- The white outer shell of a round robot vacuum. The owner lifts it off by hand to empty the bin, and it holds the bin down while the robot runs.
- Datum: robot's centre on the floor, front toward -y, mm. Outside limits: 330 across, z 70.
- It covers a base of radius 146.5 and an inner cover that rises to about z 58 round the bin.
- Three magnets, 10 x 3, 17 N each, meet steel discs with tops at z 46, radius 100, 0 and ±125° from the front, in cups 13.5 wide.
- Bin lid: top at z 52, with a grip at y -9 that rises to z 58.5. Foam under the bin pushes up with about 5 N in all, round (0, -25) and (0, 66).
- Sensors look out at 0, ±38 and ±74°, centred near z 19; the front one is a 12.4 barrel reaching radius 154.
- Charging jack and switch at the rear, x -10 and 10, z 14 to 25.
- Thumb ledge on the base at the rear, 32 wide, top at z 13, out to y 156. The robot weighs only about 13 N, so a thumb here holds the base down while the shell is pulled off its magnets.
- Start key, 9.8 across, at (-31, -64).
- Volume: 50,000 a year.

The shell is seen from every side and gets knocked, so it is ABS, 2 mm thick, moulded in a polished cavity. Three tangent arcs of radius 700, 75 and 15 lead from a nearly flat top at z 62 into a skirt that leans 2° for release. The rim stands at z 15 and measures 300 across.

Everything that works hangs inside. Three posts, about 13 mm across at the tip, carry the magnets at z 46. A 10.1 mm pocket with a narrower core above it would leave their walls 2 mm thick where they meet the 2 mm face, and sink it; about 1.3 mm is the most it bears. So the bore is 10.7 mm wide all the way up, which leaves 1.3 mm there, and three inner ribs, 1 mm thick, centre the magnet at 10.1 and step in above it as its seat.

Two rings, 12 mm across with thin walls, end 0.1 mm above the lid, one near each foam seal. The foam can lift the bin no further, and the dome still seats on its magnets.

Five arched notches, 21 wide and 10 high, clear the sensors, and a 46 mm one clears jack and switch. Being open at the rim, they need no slides and let the dome lift past the barrel. The key gets a 10.8 mm hole, which leaves 0.5 mm round it. The posts can shift 0.3 mm in their cups, so with a 10 mm hole, and 0.1 mm round the key, the dome could catch the key or jam it.

The model, in CadQuery:

```python
"""Dome."""

import math
import cadquery as cq

DRAFT = 0.7  # on walls, ribs and bosses
WALL = 2
LEAD_IN = 0.3  # chamfer at bores and spigots
BODY_R, RIM_Z, TOP_Z = 150, 15, 62
CROWN_R, BLEND_R, SHOULDER_R = 700, 75, 15  # three tangent arcs, then the skirt
CROWN_SLOPE, BLEND_SLOPE, SKIRT_DRAFT = 9, 37.9, 2  # where each arc ends
NOTCH_W, NOTCH_H, NOTCH_LEAN, NOTCH_R, NOTCH_FLARE = 21, 10, 2.5, 7, 6
INNER_ANGLE, OUTER_ANGLE = 38, 74  # of the notches, from straight ahead
NOTCH_ANGLES = (-OUTER_ANGLE, -INNER_ANGLE, 0, INNER_ANGLE, OUTER_ANGLE)
REAR_NOTCH_W = 46  # for jack and main switch
KEY_AT, KEY_HOLE_D = (-31, -64), 10.8  # the start key lies flush in this hole, with more room round it than the posts have in their cups
POST_R, POST_ANGLES, POST_D, POST_Z = 100, (0, 125, -125), 13, 46  # magnet posts
POST_BORE_D, POST_RIB_T, SEAT_D = 10.7, 1, 7  # their walls are thin, so as not to sink the face; three ribs in each centre and seat its magnet
MAGNET_D = 10
MAGNET_H = 3
PRESSER_D, PRESSER_WALL, PRESSER_GAP = 12, 1.2, 0.1  # two rings under the crown hold the bin down on its gaskets
FLUE_Y = -20
BIN_WALL = 1.5
LID_Z0 = 50.5
LID_Z = LID_Z0 + BIN_WALL
FAN_Y = 66


def lean(height, angle=DRAFT):
    return abs(height) * math.tan(math.radians(angle))


def around(angle, r):
    """The place at radius r, so many degrees to the robot's left from straight ahead."""
    return r * math.sin(math.radians(angle)), -r * math.cos(math.radians(angle))


def polar(r, angle):
    return r * math.cos(math.radians(angle)), r * math.sin(math.radians(angle))


def peg(d, z0, z1, draft=DRAFT):
    """A round boss or cored hole, d across at z0 and narrowing toward z1."""
    cone = cq.Solid.makeCone(
        d / 2, d / 2 - lean(z1 - z0, draft), abs(z1 - z0), cq.Vector(0, 0, z0), cq.Vector(0, 0, z1 - z0)
    )
    return cq.Workplane(obj=cone)


POSTS = [around(angle, POST_R) for angle in POST_ANGLES]
PRESSERS = [(0, FLUE_Y - 5), (0, FAN_Y)]


def crown(inset):
    """The dome's form, so far inside its skin."""
    centre = cq.Vector(0, TOP_Z - CROWN_R)
    hip = centre + cq.Vector(*polar(CROWN_R - BLEND_R, 90 - CROWN_SLOPE))
    knee = hip + cq.Vector(*polar(BLEND_R - SHOULDER_R, 90 - BLEND_SLOPE))
    section = cq.Workplane("XZ").moveTo(0, TOP_Z - inset)
    for middle, r, start, end in (
        (centre, CROWN_R, 90, 90 - CROWN_SLOPE),
        (hip, BLEND_R, 90 - CROWN_SLOPE, 90 - BLEND_SLOPE),
        (knee, SHOULDER_R, 90 - BLEND_SLOPE, SKIRT_DRAFT),
    ):
        foot = middle + cq.Vector(*polar(r - inset, end))
        section = section.threePointArc(middle + cq.Vector(*polar(r - inset, (start + end) / 2)), foot)
    return (
        section.lineTo(foot.x + lean(foot.y - RIM_Z, SKIRT_DRAFT), RIM_Z)
        .lineTo(0, RIM_Z)
        .close()
        .revolve(360, (0, 0, 0), (0, 1, 0))
    )


def notch(width):
    """An arch in the dome's skirt, on the side toward -y."""
    half, flare = width / 2, width / 2 + 2 * NOTCH_FLARE
    right = [(flare, -2), (flare, -0.2), (half, -0.2), (half - NOTCH_LEAN, NOTCH_H)]
    return (
        cq.Workplane("XZ", origin=(0, -(BODY_R - 8), RIM_Z))
        .polyline(right + [(-x, z) for x, z in right[::-1]])
        .close()
        .extrude(10)
        .edges("|Y and >Z")
        .fillet(NOTCH_R)
        .edges("|Y")
        .filter(lambda e: abs(abs(e.Center().x) - half) < 0.01)
        .fillet(NOTCH_FLARE)
    )


# Magnet posts
post = (
    peg(POST_D + 0.3, TOP_Z, POST_Z)
    .edges("<Z")
    .chamfer(LEAD_IN)
    .cut(peg(POST_BORE_D, POST_Z, TOP_Z))
)
# Ribs in the bore, cut back round the magnet so that they step in above it
rib_x0, rib_x1 = SEAT_D / 2, POST_BORE_D / 2 + 0.6
rib = (
    cq.Workplane(cq.Plane((0, 0, TOP_Z), (1, 0, 0), (0, 0, -1)))
    .moveTo((rib_x0 + rib_x1) / 2, 0)
    .rect(rib_x1 - rib_x0, POST_RIB_T + 0.2)
    .extrude(TOP_Z - POST_Z, taper=DRAFT)
)
for angle in (0, 120, 240):
    post = post.union(rib.rotate((0, 0, 0), (0, 0, 1), angle))
magnet_hole = cq.Workplane(origin=(0, 0, POST_Z)).circle((MAGNET_D + 0.1) / 2).extrude(MAGNET_H)
lead_in = LEAD_IN + 0.1
post = post.cut(magnet_hole).cut(peg(MAGNET_D + 0.1 + 2 * lead_in, POST_Z, POST_Z + lead_in, draft=45))

# Rings that bear on the bin's lid, one over each gasket
presser = peg(PRESSER_D + 0.2, TOP_Z, LID_Z + PRESSER_GAP).cut(
    peg(PRESSER_D - 2 * PRESSER_WALL, LID_Z + PRESSER_GAP, TOP_Z)
)

bosses = (
    cq.Workplane()
    .union(cq.Workplane().pushPoints(POSTS).eachpoint(post.val()))
    .union(cq.Workplane().pushPoints(PRESSERS).eachpoint(presser.val()))
    .intersect(crown(WALL / 2))
)
dome = (
    crown(0)
    .cut(crown(WALL))
    .union(bosses)
    .faces("<Z")
    .edges(cq.selectors.RadiusNthSelector(0))
    .chamfer(0.5)
)

for angle in NOTCH_ANGLES:
    dome = dome.cut(notch(NOTCH_W).rotate((0, 0, 0), (0, 0, 1), angle))
dome = dome.cut(notch(REAR_NOTCH_W).rotate((0, 0, 0), (0, 0, 1), 180))  # Jack and switch

dome = dome.cut(cq.Workplane(origin=(*KEY_AT, POST_Z)).circle(KEY_HOLE_D / 2).extrude(TOP_Z - POST_Z))

result = dome
```
